We need the stiffener for the foot of a crane column; 400 a year, four to a crane. The column is a 219 mm steel pipe with a 6 mm wall, welded upright on a steel base plate 380 mm square and 20 mm thick, with 25 mm corner radii. One stiffener stands on each diagonal of the plate, against the pipe.

Take the column's axis and the plate's top face as datum. The plate's corner lies 258 mm out along the diagonal. Levelling screws, M16, stand 32 mm to one side of each diagonal, 176 mm from the axis. Nothing else is on the diagonals below 780 mm.

The crane tilts the foot with up to 3.4 kN m in any direction. A fillet weld runs round the foot of the pipe. The foot is painted after welding and stands indoors, where boots and trolleys touch it.

The stiffener must hold the plate's corners flat when the column tilts. If two opposite ones took the whole moment, about 170 mm from the axis, each would carry 3.4 / 0.34 = 10 kN. On a foot 108 × 12 mm that is 8 MPa, so S235 is enough, and 12 mm plate suits the welds.

It is a laser-cut triangle, 120 mm along the plate and 410 mm up the pipe. The foot ends 229.5 mm from the axis and leaves 28 mm of plate for the weld round its end. Half its thickness is 6 mm, so it stays well clear of the levelling screws.

The inner corner is cut off by 12 mm to pass over the pipe's weld. Both tips end in 12 mm lands, because a feathered point would melt away under the torch. The rims are chamfered 0.5 mm on both faces, so paint holds on the edges and they don't cut.

The model, in CadQuery:

```python
"""Gusset, drawn lying flat: x runs outward from the pipe's face, 109.5 mm from the column's axis, y up from the base plate's top face, and z through the thickness."""

import cadquery as cq

CHAMFER = 0.5
PLATE_T = 12
GUSSET_HIGH, GUSSET_WIDE, GUSSET_LAND = 410, 120, 12

land = GUSSET_LAND
gusset = (
    cq.Workplane("XY")
    .polyline([
        (land, 0),
        (GUSSET_WIDE, 0),
        (GUSSET_WIDE, land),
        (land, GUSSET_HIGH),
        (0, GUSSET_HIGH),
        (0, land),
    ])
    .close()
    .extrude(PLATE_T)
    .faces("|Z")
    .edges()
    .chamfer(CHAMFER)
)

result = gusset
```
